This piece is the backbone of the left tread unit in a 415 g indoor robot; 100,000 are needed a year. Measured in mm from the floor at the robot's mid-plane (x outward, y rearward, z up), it holds a gearmotor at y 40, z 16, whose 12 x 10 gearbox ends at x 33.5 with a 4 mm boss, a 3 x 35 pin at y -40, z 16 from x 14.2, and the ends of two 18.6 mm cells side by side about y 0, z 16, padded out to x 36. Tray and deck grip it at x 13, y ±23.3, between z 20 and 22.4, on 4.2 mm spigots; an outer panel joins it at y ±22.3, z 9.3 and by a 2.9 mm peg at y 0, z 22, and inner covers join it 7.8 above and below each axle. The panel carries a skid for the tread's band at z 3.35, from x 40.7 outward. Both wheels start at x 19.9, and the driven one turns round the gearbox and its socket, with a bore of 20.2 mm at its narrowest. The tread's band runs 13 mm from the axles, with teeth 12 wide and 1.2 high centred at x 34; each run pulls 3 N, and the motor stalls at 120 mN·m.

Almost everything this frame holds lies parallel to the axles, so it is an ABS moulding that opens along them. Only the upright holes in the two clamping lugs need side cores. A 1.6 mm plate, 105.8 x 25.8 mm, ties the axles together.

The battery pocket and the motor socket grow outward from the plate into the tread loop. The socket is 12.2 x 10.2 mm at its front, with walls of about 1.4 mm. At stall it takes roughly 120 / 12 = 10 N across the gearbox. The pin sits 5.5 mm deep in a blind boss, so it can't work inward.

The pocket's underside is at z 4.9 and the tread's teeth reach z 4.2, so a bump could drive them together. A skid at z 3.35 stops the band after 0.35 mm, with the teeth still 0.35 mm clear. It ends 0.7 mm beside the teeth, and the panel's skid stops the band on their other side, so that it can't tip. The lugs are 2.4 mm thick with 4.3 mm holes, which fit the gap and the spigots.

The part in FreeCAD (millimetres):

```python
"""Left frame."""

import math
import FreeCAD as App
import Part
from FreeCAD import Vector

THIN = 1.5
DRAFT = 0.6
GAP = 0.2  # between mouldings that only lie side by side
PILOT, CLEAR, BOSS, SINK = 1.6, 2.3, 4.2, 4.4  # for 2 mm tapping screws: pilot, through hole, boss, room for the head
TOWER = SINK + 2.8  # a hollow post that a screw sinks into
LEAD_IN = 0.3
X, Y, Z = Vector(1, 0, 0), Vector(0, 1, 0), Vector(0, 0, 1)
SIDES = (1, -1)
AXLE_Y, AXLE_Z = 40, 16
TREAD_X = 34
TREAD_W = 25.8
FLANGE_T = 1
WHEEL_W = TREAD_W + 2 * (GAP + FLANGE_T)
WHEEL_X = TREAD_X - WHEEL_W / 2
TOOTH_W = 12
SKID = [(20.5, 3.35), (24, 4.6)]  # y, z of a skid's sole and of its tip
SKID_PLAY = 0.7
HUB_D = 6.6
PIN_D = 3
PIN_L = 35
PIN_END = 49.2
SLIP = 0.1
PLATE_X, PLATE_T, RING_R = 17.8, 1.6, 12.9
BARREL_X = 4.2
BARREL_SCREW_R = 7.8
BARREL_SINK = 2.2
MOTOR_FACE_X = 33.5
CELL_D = 18.6
PACK_L = 68
PAD_SQUEEZED = 2
POCKET_END = PACK_L / 2 + PAD_SQUEEZED
POST_Y, POST_Z, PEG_Z, PEG_D, PEG_L = 22.3, 9.3, 22, 3, 3
LUG_X, LUG_Y, LUG_Z, LUG_T = 13, 23.3, 20, 2.4  # where tray, frames and deck are screwed together
LUG_BREADTH = 6.4
LUG_HOLE = 4.3
MOTOR_W = 12
MOTOR_H = 10
MOTOR_BOSS = 4


def tan(angle):
    return math.tan(math.radians(angle))


def cone(at, way, d, length, draft=DRAFT):
    """A round boss or hole, d across at its start, that narrows along its way (or widens, with a negative draft)."""
    if draft:
        return Part.makeCone(d / 2, d / 2 - length * tan(draft), length, Vector(at), way)
    return Part.makeCylinder(d / 2, length, Vector(at), way)


def hole(at, way, d, depth, draft=0):
    """A cored hole with a lead-in at its mouth; with draft, it is d across at half its depth."""
    core = cone(at, way, d + depth * tan(draft), depth, draft)
    return core.fuse(cone(Vector(at) - way * 0.01, way, d + 2 * LEAD_IN, LEAD_IN + 0.02, 45))


def rectangle(centre, u, v, w, h, r=0):
    """A wire w (along u) by h (along v), with corners of radius r."""
    if not r:
        a, b = u * (w / 2), v * (h / 2)
        return Part.makePolygon([centre + a + b, centre - a + b, centre - a - b, centre + a - b, centre + a + b])
    edges = []
    for _ in range(4):
        c = centre + u * (w / 2 - r) + v * (h / 2 - r)
        p = c + v * r
        edges.append(Part.Arc(c + u * r, c + (u + v) * (r / math.sqrt(2)), p).toShape())
        edges.append(Part.LineSegment(p, p - u * (w - 2 * r)).toShape())
        u, v, w, h = v, u * -1, h, w
    return Part.Wire(edges)


def pad(at, way, across, w, h, length, draft=DRAFT, r=0):
    """A drafted block or pocket, w (along across) by h at its start."""
    wires = []
    for level in (0, length):
        less = level * tan(draft)
        wires.append(rectangle(Vector(at) + way * level, across, way.cross(across),
                               w - 2 * less, h - 2 * less, r - less if r else 0))
    return Part.makeLoft(wires, True, True)


def slot(a, b, r):
    """A wire around a and b, both at the same x, at distance r."""
    u = (b - a).normalize() * r
    n = X.cross(u)
    return Part.Wire([
        Part.LineSegment(a - n, b - n).toShape(),
        Part.Arc(b - n, b + u, b + n).toShape(),
        Part.LineSegment(b + n, a + n).toShape(),
        Part.Arc(a + n, a - u, a - n).toShape(),
    ])


def drafted_slot(a, b, d, length):
    """A slot-shaped block or pocket, d wide at its start, that narrows along x."""
    move = X * length
    return Part.makeLoft([slot(a, b, d / 2), slot(a + move, b + move, d / 2 - length * tan(DRAFT))], True, True)


def skid(x, way, top):
    """A smooth rail beside the tread's teeth: an obstacle presses the plain band against it, and the teeth stay clear of the battery pocket."""
    half = [*SKID, *top]
    points = [Vector(x, y, z) for y, z in half + [(-y, z) for y, z in half[::-1]]]
    length = abs(TREAD_X - x) - TOOTH_W / 2 - SKID_PLAY
    less = length * tan(DRAFT)
    tip = []
    for i, p in enumerate(points):
        m = X.cross((p - points[i - 1]).normalize())
        n = X.cross((points[(i + 1) % len(points)] - p).normalize())
        tip.append(p + (m + n) * (less / (1 + m.dot(n))) + X * (way * length))
    return Part.makeLoft([Part.makePolygon(w + w[:1]) for w in (points, tip)], True, True)


inner, outer = PLATE_X, PLATE_X + PLATE_T
end = POCKET_END + THIN

plate = slot(Vector(inner, -AXLE_Y, AXLE_Z), Vector(inner, AXLE_Y, AXLE_Z), RING_R)
frame = Part.Face(plate).extrude(X * PLATE_T)

# battery pocket, with the posts of the side panel
blocks = [drafted_slot(Vector(outer, -CELL_D / 2, AXLE_Z), Vector(outer, CELL_D / 2, AXLE_Z), CELL_D + 3.6, end - outer)]
for s in SIDES:
    a, b = Vector(outer, s * POST_Y, POST_Z), Vector(outer, s * CELL_D / 2, AXLE_Z)
    blocks.append(drafted_slot(a, b, TOWER + 0.2, end - outer))
blocks.append(skid(outer, 1, [(SKID[1][0], POST_Z - 3)]))
for block in blocks:
    frame = frame.fuse(block)
frame = frame.cut(drafted_slot(Vector(inner, -CELL_D / 2, AXLE_Z), Vector(inner, CELL_D / 2, AXLE_Z), CELL_D + 0.8, POCKET_END - inner))

frame = frame.fuse(cone((end, 0, PEG_Z), X, PEG_D + 3, PEG_L))
frame = frame.cut(hole((end + PEG_L, 0, PEG_Z), -X, PEG_D + 0.1, PEG_L))

frame = frame.fuse(pad((outer, AXLE_Y, AXLE_Z), X, Y, MOTOR_W + 3.4, MOTOR_H + 3.4, MOTOR_FACE_X + THIN - outer, DRAFT, 2.4))  # socket of the N20 gearbox, 12 x 10
frame = frame.cut(pad((MOTOR_FACE_X, AXLE_Y, AXLE_Z), -X, Y, MOTOR_W + GAP, MOTOR_H + GAP, 17, -DRAFT))
frame = frame.cut(cone((MOTOR_FACE_X, AXLE_Y, AXLE_Z), X, MOTOR_BOSS + GAP, 3, 0))

frame = frame.fuse(cone((inner, -AXLE_Y, AXLE_Z), -X, HUB_D, inner - PIN_END + PIN_L + THIN))
frame = frame.fuse(cone((outer, -AXLE_Y, AXLE_Z), X, HUB_D, WHEEL_X - outer - GAP))
frame = frame.cut(hole((WHEEL_X - GAP, -AXLE_Y, AXLE_Z), -X, PIN_D + SLIP, WHEEL_X - GAP - PIN_END + PIN_L))  # the pin is shut in between frame and panel

for s in SIDES:
    frame = frame.cut(cone((POCKET_END, s * POST_Y, POST_Z), -X, SINK - 0.1, 20, -DRAFT))
    frame = frame.cut(cone((end, s * POST_Y, POST_Z), -X, CLEAR, 2, 0))
    for z in (AXLE_Z + BARREL_SCREW_R, AXLE_Z - BARREL_SCREW_R):
        tip = Vector(BARREL_X + BARREL_SINK + THIN, s * AXLE_Y, z)
        frame = frame.fuse(cone(tip, X, BOSS - 0.2, inner - tip.x, -DRAFT))
        frame = frame.cut(hole(tip, X, PILOT, 8, DRAFT))
    frame = frame.fuse(pad((LUG_X, s * LUG_Y, LUG_Z + LUG_T / 2), X, Y, LUG_BREADTH, LUG_T, inner - LUG_X, -DRAFT))
    frame = frame.fuse(pad((LUG_X, s * LUG_Y, LUG_Z + LUG_T / 2), -X, Y, LUG_BREADTH, LUG_T, LUG_BREADTH / 2 + 0.2))
    frame = frame.cut(cone((LUG_X, s * LUG_Y, LUG_Z - 1), Z, LUG_HOLE, LUG_T + 2, 0))

result = frame.removeSplitter()
Part.show(result)
```
